A therapy glove drives the thumb from a small block on its back. Something must hold that block to the base of the thumb and join it to the glove.

Sizes count from the block's centre, along the thumb:

- The base of the thumb is an oval, 28 mm wide and 22 mm thick.
- A stiff stay, 18 mm wide, lies under the block and reaches 13 mm ahead. Behind, it runs on over the glove, to 27 mm on the inside of the thumb and 39 mm on the outside. It is cemented to this part, and to a patch above it that is sewn to the glove.
- The glove's edge, to which this part is joined, passes 24 mm behind on the back and palm sides, 35.5 mm on the outside of the thumb and 12.5 mm on the inside.
- The drive pulls the block rearward with up to 66 N as it closes the thumb, and thrusts it forward with up to 66 N as it opens the thumb.
- It lies on skin for whole sessions, and mustn't rub on the back or sides of the thumb.
- 300 a year.

Skin contact and a close fit on an oval call for cloth, 1.5 mm thick, cut flat and closed into a sleeve.

The blank is 85 mm round. It has a flat of 6 mm under the stay, and its sides curl on an inner radius of 11 mm until they meet, which gives the 28 x 22 mm oval. The closing seam lies on the palm side, away from the stay and from the sides of the thumb.

The front edge is straight, level with the stay's end at 13 mm. The rear edge follows the glove's edge in a smooth wave of 11.5 mm each way, so the sleeve is 48.5 mm long on the outside of the thumb and 25.5 mm on the inside. It can be sewn on without a pleat. That edge is about 99 mm long, and holds the block back as the thumb opens; even if only half of it pulls, 66 N is about 1.3 N for each mm. As the thumb closes, the rearward pull only slackens this edge; the stay then passes it on to the glove, through the patch.

CAD program (CadQuery, mm):

```python
"""Thumb sleeve. Closed round the base of the thumb, and sewn to the glove along its rear edge.

Drawn upside down: the stay lies against the flat from below, at z = 0, and the palm side is up.
The block's centre is at x = 0, and the outside of the thumb toward -y.
"""

from math import degrees, pi, radians, sin
import cadquery as cq

TAPE_T = 1.5
PATCH_FRONT_X = 13
THUMB_R, THUMB_FLAT, THUMB_CURL = 11, 6, 193  # the sleeve's two sides meet in a seam on the palm side
THUMB_REAR_X, THUMB_SWEEP = -24, 11.5  # its rear edge runs back on the outside of the thumb


def sleeve_rows():
    half = THUMB_FLAT / 2 + radians(THUMB_CURL) * (THUMB_R + TAPE_T / 2)
    return [(half * k / 16, THUMB_REAR_X + THUMB_SWEEP * sin(pi * k / 16), PATCH_FRONT_X) for k in range(-16, 17)]


rows = sleeve_rows()
radius = THUMB_R
t = TAPE_T
middle = THUMB_FLAT

sections = []
for u, rear, front in rows:
    flat = max(-middle / 2, min(middle / 2, u))
    angle = degrees((u - flat) / (radius + t / 2))
    place = cq.Location((0, flat, radius + t)) * cq.Location((0, 0, 0), (1, 0, 0), angle)
    section = cq.Wire.makePolygon(
        [
            cq.Vector(rear, 0, -radius - t),
            cq.Vector(front, 0, -radius - t),
            cq.Vector(front, 0, -radius),
            cq.Vector(rear, 0, -radius),
        ],
        close=True,
    )
    sections.append(section.moved(place))

result = cq.Workplane(obj=cq.Solid.makeLoft(sections))
```
